In a desk automaton this crank moves the rod that nods the turtle's head, with a throw of 4.3 mm at about 17 rpm. Measured from the shoulder of its shaft, the 2.97 mm seat is 3.7 mm long with a flat 1.1 mm from the axis, facing away from the crank pin; the rod, 3.5 mm square, runs with its middle 5.9 mm from the shoulder on a screw with a 2 mm shoulder 4 mm long and an M1.6 thread 3 mm long. A knock on the head sends 52 N down the rod, the room is dry, and 300 are made a year.

The rod's near face lies 5.9 − 1.75 = 4.15 mm from the shaft's shoulder. A disc 3.9 mm thick fills that space and leaves 0.25 mm for running. It also reaches 0.2 mm past the end of the shaft, so nothing stands in the rod's way.

A round disc can be parted from brass bar and then only needs its holes and threads. At 14 mm diameter it leaves 1.9 mm of metal outside the M1.6 crank-pin hole and 2 mm between that hole and the 3 mm bore.

The knock gives up to 52 × 4.3 = 224 N mm on the shaft. An M2 set screw carries this on the flat. It enters opposite the crank pin, where the disc is solid, and 2.6 mm of its 3 mm length sits in the brass thread.

The model, in CadQuery:

```python
"""Front crank."""

import cadquery as cq

BORE = 3
DISC_T = 3.9
FRONT_DISC_D = 14
FRONT_THROW = 4.3
SET_D = 2
LEAD_IN = 0.3
THREAD = 1.6


def shaft_seat(body, set_z, hub_d):
    """The bore of a gear or crank, entered from z = 0, and the hole for its set screw, which comes from -x."""
    body = (
        body.faces(">Z").workplane(origin=(0, 0, 0)).hole(BORE)
        .faces("<Z").edges(cq.selectors.RadiusNthSelector(0)).chamfer(LEAD_IN)
    )
    set_hole = cq.Workplane("YZ", origin=(0, 0, set_z)).circle(SET_D / 2).extrude(-hub_d)
    return body.cut(set_hole)


d = FRONT_DISC_D
throw = FRONT_THROW

crank = cq.Workplane("XY").circle(d / 2).extrude(DISC_T)
crank = shaft_seat(crank, DISC_T / 2, d)
crank = crank.faces(">Z").workplane(origin=(throw, 0, 0)).hole(THREAD)

result = crank
```
